When a breaker pole opens at up to 600 V, its arc has to be drawn into a stack of plates, split and cooled. Please design the plate. Nine make a stack, at 2.4 mm pitch, and a breaker has three stacks, so we need 2.7 million a year.

Two insulating walls, 1.5 mm thick with their inner faces 17 mm apart, carry the stack. Each wall has two slots per plate, 4.15 × 1.15 mm, centred 4 mm either side of a cross line that serves as datum. Behind each wall 0.7 mm is free.

The moving contact is 5 mm wide. With its arm it sweeps the height of the stack on the contact side and comes within 0.4 mm of the datum. It must not touch a plate. Lengthwise there is room from 8.4 mm on the contact side to 8.8 mm on the vent side. Faults reach 25 kA at 480 V.

The plate has to pull the arc in unaided, so it is steel: the arc's own magnetic field draws it toward iron. At 2.7 million a year it is blanked from 1 mm DC01, then tumbled and zinc plated. At 2.4 mm pitch that leaves 1.4 mm of air between plates.

A notch lets the contact through. It is 8 mm wide at the mouth and about 7 mm where the contact's end passes, which leaves 1 mm on each side. Beyond the contact it narrows to a rounded end, so the arc is led off the contact and onto steel. About 4.6 mm of plate remains behind the notch and joins the two halves.

The body is 17 × 16.4 mm. Two tabs on each side, 4 mm wide, pass through the slots and are spread to 4.8 mm behind the walls. The spread ends stand out 0.5 mm, inside the 0.7 mm available, and hold the stack together without screws.

The model, in CadQuery:

```python
"""Arc plate. Its tabs pass through the cheeks and are spread behind them."""

import cadquery as cq

CHEEK_T = 1.5
ARC_W = 17
ARC_L = 16.4
ARC_T = 1
ARC_TAB = 4
ARC_TABS = (-4, 4)

staked = True

half, end, out, tab = ARC_W / 2, ARC_L / 2, ARC_W / 2 + CHEEK_T, ARC_TAB / 2
side = [(half, tab), (out, tab), (out, tab + 0.4), (out + 0.5, tab + 0.4)] if staked else [(half, tab), (out + 0.6, tab)]
tabs = [(x, y + s * v) for y in ARC_TABS for s in (-1, 1) for x, v in side[::-s]]
right = [(3.5, 0.2), (4, -end), (half, -end), *tabs, (half, end)]
left = [(-x, y) for x, y in reversed(right)]

result = (
    cq.Workplane("XY")
    .polyline([(0, 4), *right, *left])
    .close()
    .extrude(ARC_T)
    .edges("|Z")
    .edges(cq.selectors.NearestToPointSelector((0, 4, ARC_T / 2)))
    .fillet(0.8)
    .edges("|Z")
    .edges(cq.selectors.BoxSelector((-3.6, 0.1, 0), (3.6, 0.3, ARC_T)))
    .fillet(2)
    .edges("|Z")
    .edges("<Y or >Y")
    .fillet(1)
)
```
